Two small ball bearings carry the rotor on the fixed 17 mm axle of a carrier robot's hub motor, and one kind of spacer sets them 12 mm apart and also holds the inner one 12 mm from a circlip. It may touch only the bearings' inner rings, which are 19.9 mm across, because the outer rings turn. In the inner position a 4 mm brake-release pin crosses the axle 0.3 mm outboard of the spacer's mid-length and needs 0.3 mm of travel inboard and 1.7 outboard; axial loads are light, and 1,200 spacers a year are needed.

A plain sleeve does this, turned from 6061 tube, parted off and faced to 12 mm, since its length sets the bearings' positions. The bore is 17.1 mm, so it slides onto the axle. The outside is 19.8 mm, just inside the inner rings' edge, and stays clear of anything that turns.

One milled slot passes through both walls at mid-length, 5 mm wide and 8 long. The 4 mm pin can then move 1.7 mm outboard and 2.3 inboard, which covers its travel. The slot leaves a closed band of 2 mm at each end, so both faces still bear all the way round.

Only the inner position needs the slot. I mill it in every spacer, so the fitter has one part that cannot be put in the wrong place or the wrong way round.

The part in build123d (millimetres):

```python
"""Spacer. Its inboard face lies on z = 0, and z runs outboard along the axle."""

import math
from build123d import *

AXLE_D = 17
RELEASE_SLOT = (5, 8)
SPACER_L = 12


def outline(*corners, on=Plane.XY):
    """A closed outline. A corner's third number rounds it, or bevels it if negative."""
    points, runs = [Vector(*c[:2]) for c in corners], []
    for k, (corner, p) in enumerate(zip(corners, points)):
        size = corner[2] if len(corner) > 2 else 0
        a, b = (points[k - 1] - p).normalized(), (points[(k + 1) % len(points)] - p).normalized()
        half = math.acos(max(-1, min(1, a.dot(b)))) / 2
        cut = size / math.tan(half) if size > 0 else -size
        crown = p + (a + b).normalized() * (size / math.sin(half) - size) if size > 0 else None
        runs.append((p + a * cut, crown, p + b * cut))
    edges = []
    for (start, crown, end), following in zip(runs, runs[1:] + runs[:1]):
        if (end - start).length > 1e-6:
            edges.append(Edge.make_line(start, end) if crown is None else Edge.make_three_point_arc(start, crown, end))
        if (following[0] - end).length > 1e-6:
            edges.append(Edge.make_line(end, following[0]))
    face = Face(Wire(edges))
    return on * (face if face.normal_at().Z > 0 else -face)


def lathe(*corners, base=0):
    """A half section (radius, station) about z; station base becomes z = 0."""
    return outline(*[(c[0], c[1] - base, *c[2:]) for c in corners], on=Plane.XZ)


def release_slot(at):
    """The cross pin's way, across x; it leaves the pin 1.7 of travel outboard."""
    return Plane.YZ * Pos(0, at) * Rot(0, 0, 90) * SlotOverall(*RELEASE_SLOT[::-1], mode=Mode.PRIVATE)


def spacer_section():
    return lathe((AXLE_D / 2 + 0.05, 0), (9.9, 0), (9.9, SPACER_L), (AXLE_D / 2 + 0.05, SPACER_L))


slot = release_slot(SPACER_L / 2)
with BuildPart() as spacer:
    revolve(spacer_section(), Axis.Z)
    extrude(slot, AXLE_D, both=True, mode=Mode.SUBTRACT)

result = spacer.part
```
